When its latch lets go, the hand lever of a drive tray must spring out far enough to be gripped, which takes about 30 N·mm in the shut position. The spring sits round the lever's 2.5 mm pin, in a pocket 5.1 mm across and 6.1 mm high. With the lever shut, a fixed web offers a support 7.7 mm to the left of the pin's axis and 2.35 mm behind it; a rib of the lever offers another, 7.2 mm to the left and 2.35 mm in front. The lever turns 65 degrees, and some push should remain at the end. The parts sit in a server's dry intake air, and 200,000 are needed a year.

A torsion spring fits round the pin and needs no further anchor than the two supports. I coil it from 0.7 mm stainless 301 wire; with the lever shut, it has 6.5 turns on a mean diameter of 4 mm. That gives 4.7 mm outside for the 5.1 mm pocket and 3.3 mm inside, clear of the pin. At a pitch of 0.75 mm the coil is 5.6 mm long, under the 6.1 mm available.

With the legs' own bending counted as half a turn, the rate is 190,000 × 0.7⁴ / (64 × 4 × 7) ≈ 25 N·mm per radian. Winding it 75 degrees gives about 33 N·mm shut, and 10 degrees are left when the lever is fully open. The model shows the spring wound, as it lies with the lever shut. It must be coiled with its legs 75 degrees apart, which makes 6.29 turns on a mean diameter of 4.13 mm; coiled as drawn, it would not push the shut lever at all.

The half turn brings both legs out on the same side, one behind the axis and one in front. Each is 10.5 mm long and so runs about 3 mm past its support.

The model, in CadQuery:

```python
"""Lever spring, wound as it lies with the lever shut; free, its legs stand 75 degrees apart."""

import cadquery as cq

WIRE = 0.7
COIL_R = 2
COIL_PITCH = 0.75
COIL_TURNS = 6.5
LEG = 10.5


def lever_spring_path():
    """Fixed leg, coil and moving leg about the pivot; the moving leg lies on a fin of the lever."""
    height = COIL_TURNS * COIL_PITCH
    coil = cq.Wire.makeHelix(COIL_PITCH, height, COIL_R).moved(
        cq.Location((0, 0, -height / 2), (0, 0, 1), -90)
    )
    fixed_leg = cq.Edge.makeLine(
        cq.Vector(-LEG, -COIL_R, -height / 2), cq.Vector(0, -COIL_R, -height / 2)
    )
    moving_leg = cq.Edge.makeLine(
        cq.Vector(0, COIL_R, height / 2), cq.Vector(-LEG, COIL_R, height / 2)
    )
    return cq.Wire.assembleEdges([fixed_leg, *coil.Edges(), moving_leg])


path = lever_spring_path()
result = (
    cq.Workplane("YZ", origin=(-LEG, -COIL_R, -COIL_TURNS * COIL_PITCH / 2))
    .circle(WIRE / 2)
    .sweep(path, transition="transformed")
)
```
